Behind a drone's battery stands an upright plate that carries the main power socket, where the customer plugs in the pack. Each push or pull on the plug is up to 60 N, along the fuselage, many times a week. Heights Z are from the belly, Y from the centre line, in mm. The plate stands on a tray with its top at Z 36 and two slots, 12.2 × 3.2, at Y ±20. Its sides sit about 4 deep in grooves of the hull, whose floors are at Y ±53 at Z 36, ±59 at Z 48 and ±62 from Z 70 to 95. The socket's body is 21 × 10.5, centred at Z 95, with M3 blind nuts (barrel 4.2) at Y ±17. Signal leads run along the tray at Y ±44 in a space 12 wide and 7 high. The roof is clear up to Z 140. Yearly number: 600.

The plug bends this plate across its thin way, so the wood round the socket decides the design. Each screw passes on 30 N, 42 mm from the hull's groove: 1.3 N·m. A plain bar 18 mm deep, less the 10.9 mm cut-out, would see about 120 MPa and break. I deepen the bar to 44 mm round the socket, tapering to the sides. That leaves 33 mm beside the cut-out, and 1,260 / 50 mm³ = 25 MPa in 3 mm plywood. The plate must be cut with its face grain running from side to side, along Y: birch plywood of three plies bears about 65 MPa in bending along that grain, but only about 10 MPa across it, and would break there.

The deep part rises to Z 117, and the rest ends at Z 106. Below it a window 104 mm wide saves weight. Two notches in the foot, 13 mm wide and 7.5 high, let the leads through, and two 12 mm tabs fix the foot in the tray. All of it is one laser-cut outline.

The model, in CadQuery:

```python
"""Battery former, drawn flat: x is the brief's Y, y is its height Z from the belly, and the thickness runs aft from z = 0, the face towards the battery."""

import math
import cadquery as cq

PLY = 3
PLAY = 0.2  # in slots of plywood
FAR = 300  # reaches through anything that it cuts
FUSELAGE = [(0.2, 3, 36, 42, 2, 2), (4, 14, 28, 54, 2, 2), (15, 26, 20, 67, 2, 2.1), (40, 38, 12, 82, 2.1, 2.4),
            (80, 48, 5, 99, 2.2, 2.6), (140, 57, 1, 119, 2.3, 2.6), (220, 64, 0, 139, 2.3, 2.6), (300, 68, 3, 152, 2.4, 2.6),
            (380, 69, 6, 158, 2.6, 2.6), (470, 68, 9, 157, 3, 2.6), (560, 65, 13, 151, 3.1, 2.6), (660, 59, 16, 140, 3, 2.6),
            (760, 52, 21, 133, 2.6, 2.6), (880, 42, 32, 131, 2.3, 2.6), (1000, 33, 47, 129, 2.3, 2.6), (1100, 25, 63, 126, 2.3, 2.6),
            (1180, 19, 75, 121, 2.3, 2.5), (1230, 13, 84, 115, 2.2, 2.3), (1258, 6, 94, 110, 2, 2)]
WIDEST = 0.47  # height of the widest line, as a share of the depth
FORMER_INSET = 7
TAB = 12
TRAY_Z = 33
BATTERY = (146, 77, 44)
BATTERY_X = 295
TRIM = 15
BACK_X, BACK_TOP, BACK_TABS = BATTERY_X + TRIM + BATTERY[0] / 2 + 1, 106, 40  # former behind the pack, which carries the isolator; pitch of its tabs in the tray
BACK_WINDOW = (104, 48, 88)  # width, z from and to
ISOLATOR_Z = 95
ISOLATOR_SCREWS = 34
ISOLATOR_WEB = (110, 26, 44)  # the former's bar deepens round the socket to take the plug's force: length, length of its flats, depth
CLIP_Y = 46
CLIP = (10, 13, 7.5)
PLUGS = {"XT90": (21, 10.5, 22, 10, 14), "XT60": (15.6, 8.2, 16, 7.5, 8), "MF6": (12.6, 7.4, 10, 7, 10), "XH2": (7.4, 5.8, 7, 5, 3), "XH3": (9.9, 5.8, 7, 5, 3),
         "GH4": (8.2, 4.2, 4.2, 3, 2.5), "GH6": (10.8, 4.2, 4.2, 3, 2.5), "GH14": (20.8, 4.2, 4.2, 3, 2.5)}
TEE_NUTS = {3: (10, 0.8, 4.2, 2.8), 5: (17, 1.2, 6.5, 6.8)}  # flange, its thickness, barrel, its length


def blend(rows, x, ease=float):
    """The row at x, on a smooth curve that passes through the rows and never overshoots them."""
    keys = [ease(r[0]) for r in rows]
    k = min(max(sum(key <= ease(x) for key in keys) - 1, 0), len(rows) - 2)
    h = keys[k + 1] - keys[k]
    t = (ease(x) - keys[k]) / h

    def slope(j, i):
        p, q = ((rows[m + 1][i] - rows[m][i]) / (keys[m + 1] - keys[m]) for m in (max(j - 1, 0), min(j, len(rows) - 2)))
        return 2 * p * q / (p + q) if p * q > 0 else 0

    return (x, *((1 + 2 * t) * (1 - t) ** 2 * rows[k][i] + t * (1 - t) ** 2 * h * slope(k, i)
                 + t * t * (3 - 2 * t) * rows[k + 1][i] + t * t * (t - 1) * h * slope(k + 1, i) for i in range(1, len(rows[0]))))


def steps(a, b, count):
    return [a + (b - a) * k / count for k in range(count + 1)]


def oval(half, low, high, full_up, full_down):
    """Points (y, z) round a pod's section, from its right side over the crown."""
    mid, points = low + (high - low) * WIDEST, []
    for turn in steps(0, 2 * math.pi, 16)[:-1]:
        c, s = math.cos(turn), math.sin(turn)
        n, rise = (full_up, high - mid) if s > 0 else (full_down, mid - low)
        r = (abs(c) ** n + abs(s) ** n) ** (-1 / n)
        points.append((half * r * c, mid + rise * r * s))
    return points


def fuselage_row(x, inset=0.0):
    """The fuselage's row at x, inset under its skin."""
    row, ahead = (blend(FUSELAGE, v, math.sqrt) for v in (x, x + 0.5))
    half, low, high = (row[i] + way * inset * math.hypot(1, 2 * (ahead[i] - row[i])) for i, way in ((1, -1), (2, 1), (3, -1)))
    return x, half, low, high, *row[4:]


def back_blank(top):
    """The former that stands on the battery tray."""
    points = oval(*fuselage_row(BACK_X, FORMER_INSET)[1:])
    band = (
        cq.Workplane("XY")
        .box(2 * FAR, top - TRAY_Z - PLY, PLY, centered=(True, False, False))
        .translate((0, TRAY_Z + PLY, 0))
    )
    return (
        cq.Workplane("XY")
        .spline(points, periodic=True, parameters=list(range(len(points) + 1)), makeWire=True)
        .extrude(PLY)
        .intersect(band)
    )


width, foot, head = BACK_WINDOW
tip, flat, edge = (size / 2 for size in ISOLATOR_WEB)

tabs = (
    cq.Workplane("XY", origin=(0, TRAY_Z + PLY / 2, 0))
    .rarray(BACK_TABS, 1, 2, 1)
    .rect(TAB, PLY)
    .extrude(PLY)
)
window = (
    cq.Workplane("XY", origin=(0, (foot + head) / 2, 0))
    .rect(width, head - foot)
    .extrude(PLY)
    .edges("|Z")
    .fillet(8)
)
# ways for leads
lead_ways = (
    cq.Workplane("XY", origin=(0, TRAY_Z + PLY, 0))
    .rarray(2 * CLIP_Y - 4, 1, 2, 1)
    .rect(CLIP[1], 2 * CLIP[2])
    .extrude(PLY)
    .edges("|Z")
    .fillet(3)
)
web = (
    cq.Workplane("XY", origin=(0, ISOLATOR_Z, 0))
    .polyline([(-tip, 0), (-flat, -edge), (flat, -edge), (tip, 0), (flat, edge), (-flat, edge)])
    .close()
    .extrude(PLY)
)
socket = (
    cq.Workplane("XY", origin=(0, ISOLATOR_Z, 0))
    .rect(PLUGS["XT90"][0] + 2 * PLAY, PLUGS["XT90"][1] + 2 * PLAY)
    .extrude(PLY)
)
screws = (
    cq.Workplane("XY", origin=(0, ISOLATOR_Z, 0))
    .rarray(ISOLATOR_SCREWS, 1, 2, 1)
    .circle(TEE_NUTS[3][2] / 2 + 0.05)
    .extrude(PLY)
)

result = (
    back_blank(BACK_TOP)
    .union(tabs)
    .cut(window)
    .cut(lead_ways)
    .union(web)
    .cut(socket)
    .cut(screws)
)
```
